- Stands between a heater and the plastic shell of a sandwich toaster and keeps the heater's radiation off the plastic.
- Two per toaster, one in each shell: 200,000 a year.
- Datum: plate centre; z is measured from the shell's screw seats toward the heater.
- Four posts for 2.9 mm screws, at (±75, ±35), z 0.
- Heater: a 6.5 mm tube at about 330 °C. Its loop spans x ±89 and y −89 to 97, and its nearest side is at z 8.
- Room between the shell's walls and posts: x ±100, y −108 to 105.
- In the lid, three 1.2 mm mains leads run from the lamps between shield and shell, and bend round the shield's rear edge to the heater's side, within x ±8.
- In the base, the brown and blue supply leads, 2.2 mm each, rise through a collar behind the shield, with its mouth at x −28, y 107, z −1, and cross the rear edge to the heater's side.
- No load but its own weight; it must not rattle or touch the heater.

A bright metal sheet reflects the heater's radiation, and the air on both sides does the rest. Galvanised steel, 0.3 mm thick, is cheap from coil and weighs about 90 g. A progressive die cuts, pierces and bends it.

The flat is 184 x 196 mm, so it covers the whole heater loop. It lies 7.7 mm from the tube.

A flat 0.3 mm sheet of this size would drum and sag between its screws. The front and rear edges are therefore turned up 5 mm at 60°, which stiffens it across its width. The rear edge still clears the tube by about 6.3 mm. The bend radius is 1 mm, over three thicknesses, so the zinc does not crack. The flanges' corners are rounded for the assembler's hands.

The holes are 3.4 across for 2.9 screws and lie far from the bends.

In the lid, the rear edge is a danger to bare leads. The lamps' three mains leads bend round it with nothing to hold them off, and a raw 0.3 mm edge can cut their insulation and join live to neutral through the shield. The wiring's designer is therefore asked to put the three leads in a common sleeve of silicone-coated glass fibre, 4 mm in bore and 160 mm long, that reaches from the lamps to past the edge. It is about 5 mm across, and the shield leaves it over 6 mm above the shell. The edge lies about 132 mm behind the lamps, so a sleeve of this length cannot slip clear of it.

The same edge is a danger in the base. The collar's mouth lies 6 mm below the edge, so the brown and blue supply leads are drawn onto it when they are pulled through from below. For these two the wiring's designer is asked for a common sleeve of the same kind, 5 mm in bore and 30 mm long, from the collar's mouth to past the edge. Both sleeves belong to the wiring, so the model below is the shield alone.

The part in CadQuery (millimetres):

```python
"""Heat shield."""

import math
import cadquery as cq

SCREW_CLEAR = 3.4
SHIELD_T = 0.3
SHIELD_W = 184
SHIELD_L = 196
SHIELD_FLANGE, SHIELD_BEND, SHIELD_R, STRIP_CORNER = 5, 60, 1, 1.5
SHIELD_SCREWS = [(s * 75, t * 35) for s in (-1, 1) for t in (-1, 1)]


def bend_point(radius, angle):
    """The (y, z) point at an angle round the bend at the +y end of the flat."""
    a = math.radians(angle)
    return (SHIELD_L / 2 + radius * math.sin(a), SHIELD_T + SHIELD_R - radius * math.cos(a))


# half of the strip, with its flange bent up
half = (
    cq.Workplane("YZ")
    .workplane(offset=-SHIELD_W / 2)
    .moveTo(0, 0)
    .lineTo(SHIELD_L / 2, 0)
    .threePointArc(
        bend_point(SHIELD_R + SHIELD_T, SHIELD_BEND / 2),
        bend_point(SHIELD_R + SHIELD_T, SHIELD_BEND),
    )
    .polarLine(SHIELD_FLANGE, SHIELD_BEND)
    .polarLine(SHIELD_T, SHIELD_BEND + 90)
    .polarLine(SHIELD_FLANGE, SHIELD_BEND + 180)
    .threePointArc(bend_point(SHIELD_R, SHIELD_BEND / 2), (SHIELD_L / 2, SHIELD_T))
    .lineTo(0, SHIELD_T)
    .close()
    .extrude(SHIELD_W)
    .edges()
    .filter(lambda e: abs(e.Length() - SHIELD_T) < 1e-4 and e.Center().z > SHIELD_FLANGE / 2)
    .fillet(STRIP_CORNER)
)

result = (
    half.mirror("XZ", union=True)
    .faces("<Z")
    .workplane(origin=(0, 0, 0))
    .pushPoints(SHIELD_SCREWS)
    .hole(SCREW_CLEAR)
)
```
